150 turrets a year are turned through a double-disc coupling, and this hub joins its upper disc to the turret's column, in dry air up to 80 °C, with 80 N m at peak. From the joint face, the column above, of 420 stainless steel, has a 96 mm bore and eight M5 threads on 108 mm, from 22.5°, and ends 0.2 mm short, so that the hub clamps a bearing's inner ring, 120 to 148 mm, inside a fixed 156 mm opening. The disc, 67 to 97 mm, starts 9 mm below that face, between washers 10 mm wide and 1 mm thick; of six M5 screws on 82 mm, those at 0°, 120° and 240° hold it to the hub and the others to a tube below, with free heads 8.5 mm wide reaching up into the hub; a 56 mm cable stay passes the middle.

One turned 6061 disc does three jobs: it centres on the column, clamps the bearing and drives the turret.

Its flange is 140 mm across and 8 mm thick. It covers the bearing's inner ring over a width of 10 mm and clears the fixed opening by 8 mm all round. Because the column ends 0.2 mm short, the eight screws press on the ring.

A spigot of 95.9 mm, 3 mm high, centres in the column. It also thickens the hub to 11 mm where the disc's three M5 threads run through. At peak each of these screws must pass on 80 / (3 x 0.041) = 650 N, by friction.

The spigot's play of 0.1 mm allows for heat. From 20 to 80 °C the aluminium outgrows the column's steel by 96 x 60 x 0.0000133 = 0.08 mm, so with a play of 0.05 mm it would jam by 0.03 mm inside the bearing's seat. At 95.9 mm it keeps 0.02 mm of play at 80 °C.

Between the threads are three holes of 11 mm. The heads of the tube's screws stand in them with 1.25 mm of air all round, and even their washers would pass, so the disc can flex without their touching. The 67 mm bore matches the disc's and lets the cable stay through.

The part in build123d (millimetres):

```python
"""Drive hub. The head of the disc coupling: it centres in the column, and clamps the main bearing's inner ring.
z = 0 is its underside; the joint face lies at z = 8."""

import math
from build123d import *

UP = (0, 0, 1)
BELOW = (Align.CENTER, Align.CENTER, Align.MAX)


def polar(radius, angle):
    return radius * math.cos(math.radians(angle)), radius * math.sin(math.radians(angle))


def bolt_circle(diameter, count, start=0):
    return [polar(diameter / 2, start + 360 * k / count) for k in range(count)]


CLEAR = {3: 3.4, 4: 4.5, 5: 5.5, 6: 6.6, 8: 9}
HUB_SPIGOT_PLAY = 0.1  # at 80 C the aluminium takes up 0.08 of it in the steel column
CHAMFER = 0.5
HUB_T = 8
HUB_D = 140
HUB_SPIGOT_H = 3
HUB_SCREWS = bolt_circle(108, 8, 22.5)
COUPLING_BORE = 67
COUPLING_CIRCLE = 82
HEAD_ROOM = 11
HUB_STUDS, TUBE_STUDS = bolt_circle(COUPLING_CIRCLE, 3), bolt_circle(COUPLING_CIRCLE, 3, 60)  # where the disc is screwed to the hub, and to the tube
COLUMN_NECK = 96


def facing(point, way):
    """A place on a face that looks that way."""
    return Plane(point, z_dir=way).location


def spots(points, z, way=UP, frame=Location()):
    return [frame * facing((x, y, z), way) for x, y in points]


def outline(points, plane=Plane.XY):
    """A closed outline; a third number rounds that corner."""
    with BuildSketch(plane) as sketch:
        area = sum(a[0] * b[1] - b[0] * a[1] for a, b in zip(points, points[1:] + points[:1]))
        Polygon(*[p[:2] for p in (points if area > 0 else points[::-1])], align=None)
        for u, v, radius in (p for p in points if len(p) == 3):
            fillet(sketch.vertices().sort_by_distance((u, v, 0))[0], radius)
    return sketch.sketch


def section(points):
    """Half a section to revolve, as (radius, height)."""
    return outline(points, Plane.XZ)


def drill(places, d, depth):
    with Locations(*places):
        Cylinder(d / 2, depth, align=BELOW, mode=Mode.SUBTRACT)


def coupling_holes(tapped, cleared, top):
    """A disc is screwed to three tapped holes; the heads of its other three screws stand free in the holes between."""
    drill(spots(tapped, top), 5, top)
    drill(spots(cleared, top), HEAD_ROOM, top)


bore, r, spigot, tip = COUPLING_BORE / 2, HUB_D / 2, (COLUMN_NECK - HUB_SPIGOT_PLAY) / 2, HUB_T + HUB_SPIGOT_H
with BuildPart() as hub:
    revolve(section([(bore, 0), (r, 0), (r, HUB_T), (spigot, HUB_T), (spigot, tip - CHAMFER), (spigot - CHAMFER, tip), (bore, tip)]), Axis.Z)
    drill(spots(HUB_SCREWS, HUB_T), CLEAR[5], HUB_T)
    coupling_holes(HUB_STUDS, TUBE_STUDS, tip)

result = hub.part
```
